A robot's wrist pitches in two plain bushes, one on either side of a 25 mm square forearm tube, and this part holds one of them beyond the tube's end. The datum is the wrist axis and the tube's side face. The tube ends 42 mm behind the axis. The bush is 23 mm outside, with a 30 mm flange on the side toward the tube's centre line. With the hand turned aside under load, the bush is pushed up or down with about 270 N. The hand's own side plate swings past, 7.5 mm out from the tube's face. Two parts a year are enough.

A flat strip does this job, so it is laser-cut from 3 mm 6061-T6 sheet, and only the bush's seat is reamed. That leaves 4.5 mm to the swinging plate.

The strip is 25 mm high, as the tube is, and lies 80 mm along it. Two M5 bolts go through strip and tube, 65 and 105 mm behind the wrist axis. At the nearer one the load bends the strip on edge: 270 N x 65 mm = 17.6 N m, or 57 MPa beside the bolt's hole. That is well under the sheet's yield, so I add no ribs.

Round the bush the strip widens to an 18 mm radius, which leaves 6.5 mm of metal about the seat. The seat has a small lead-in on both faces for pressing the bush in.

The part in build123d (millimetres):

```python
"""Wrist plate.

The wrist axis stands at x = 250, y = 42, and x points along the tube toward it.
z = 0 lies on the tube's side face, and z points away from the tube."""

from build123d import *

CLEAR = {2.5: 2.9, 3: 3.4, 4: 4.5, 5: 5.5}
SEAT_EDGE = 0.3
BOX = 25
BOX_V = 42
FORE_T = 3
FORK_BOLTS = [(145, BOX_V), (185, BOX_V)]
WRIST_AT, WRIST_HUB_R = (250, BOX_V), 18
BUSH_D = 23
HIGH = (Align.CENTER, Align.CENTER, Align.MAX)


def holes(points, d, plane=Plane.XY, depth=None):
    """Round holes at points of a plane: right through, or to a depth under it."""
    with Locations(*(plane.location * Pos(x, y) for x, y in points)):
        Cylinder(d / 2, depth or 1000, align=HIGH if depth else Align.CENTER, mode=Mode.SUBTRACT)


def seats(points, d, start, end):
    """Holes with a fit, with a lead-in on both faces."""
    holes(points, d)
    with Locations(*(at * Pos(x, y * way) for at, way in ((top(end).location, 1), (under(start).location, -1)) for x, y in points)):
        Cone(d / 2 - SEAT_EDGE, d / 2 + SEAT_EDGE, 2 * SEAT_EDGE, align=HIGH, mode=Mode.SUBTRACT)


def top(z):
    return Plane.XY.offset(z)


def under(z=0):
    """A face that looks down; its y is the piece's -y."""
    return Plane((0, 0, z), x_dir=(1, 0, 0), z_dir=(0, 0, -1))


with BuildPart() as plate:
    with BuildSketch():
        with Locations(WRIST_AT):
            Circle(WRIST_HUB_R)
            with Locations((8, 0)):
                RectangleRounded(130, BOX, 4, align=(Align.MAX, Align.CENTER))
    extrude(amount=FORE_T)
    holes(FORK_BOLTS, CLEAR[5])
    seats([WRIST_AT], BUSH_D, 0, FORE_T)

result = plate.part
```
